- Catches oil that drips or is purged from five needles while a filling machine is parked.
- Rests in a shelf recess of 142.6 x 60.6 mm, 2 mm deep, with 4.3 mm corner radii. Nothing else holds it; the operator lifts it out to empty it.
- The needles stand in a row along the recess's length at 29 mm pitch, centred on it. Their tips are 178.5 mm above the recess floor. Only a motor comes lower over the tray: one end of the tray passes under it, and it hangs 169 mm above the recess floor.
- The shelf travels with a table at up to 400 mm/s.
- It should hold at least 60 ml. One full purge is 13.7 ml.
- Oil arrives at up to 80 °C; the tray is wiped clean with alcohol.
- Needed: 150 a year.

A moulded tray would need a tool that 150 pieces a year hardly repay, so I mill this one from acetal, from its open side. Acetal stands warm oil and alcohol.

The outside is 142 x 60 mm with 4 mm corners, which leaves 0.3 mm all round in the recess: loose enough to lift out, close enough not to rattle about. The recess grips only the lowest 2 mm, so 17 mm of the 19 mm height stands free for the fingers.

Walls are 2.5 mm and the floor 2 mm. The inside is 137 x 55 mm and 17 mm deep, about 128 ml to the brim. That is twice what is asked, so the oil has room to surge when the table starts and stops. The needle row is 116 mm long between its outer centres, which leaves 10.5 mm to each end wall. Inside corners of 5.5 mm let a normal cutter through and a cloth in.

CAD program (build123d, mm):

```python
"""Drip tray, open side up. The origin is the table's: the recess's floor lies at z = 39, its middle at x = -100, y = 110, its length along x."""

from build123d import *

SHELL_TOP = 196
DECK_T = 12
DECK_Z = SHELL_TOP + DECK_T
BED_H = 45
BED_Z = DECK_Z - BED_H
Y_UPRIGHT = (61, 71, 74)
CHAIN_R = 30
TABLE_Z = BED_Z + Y_UPRIGHT[2]
BOX_Y = 77
BRACKET_T = 4
BRACKET_Z = DECK_Z + 2 * CHAIN_R + BRACKET_T - TABLE_Z
SHELF_X, SHELF_W, SHELF_T, SHELF_RIM, SHELF_RECESS = (-174, -26), 66, 6, 3, 2
TRAY_H, TRAY_WALL = 19, 2


def rectangle(x, y, r=0, mode=Mode.ADD):
    """A rectangle from its extents, with corner radius r."""
    with Locations((sum(x) / 2, sum(y) / 2)):
        size = abs(x[1] - x[0]), abs(y[1] - y[0])
        RectangleRounded(*size, r, mode=mode) if r else Rectangle(*size, mode=mode)


def shelf_outline(inset, r):
    rectangle((SHELF_X[0] + inset, SHELF_X[1] - inset), (BOX_Y + inset, BOX_Y + SHELF_W - inset), r)


bottom = BRACKET_Z + SHELF_T - SHELF_RECESS
with BuildPart() as tray:
    with BuildSketch(Plane.XY.offset(bottom)):
        shelf_outline(SHELF_RIM, 4)
    extrude(amount=TRAY_H)
    with BuildSketch(Plane.XY.offset(bottom + TRAY_WALL)):
        shelf_outline(SHELF_RIM + TRAY_WALL + 0.5, 5.5)
    extrude(amount=TRAY_H, mode=Mode.SUBTRACT)

result = tray.part
```
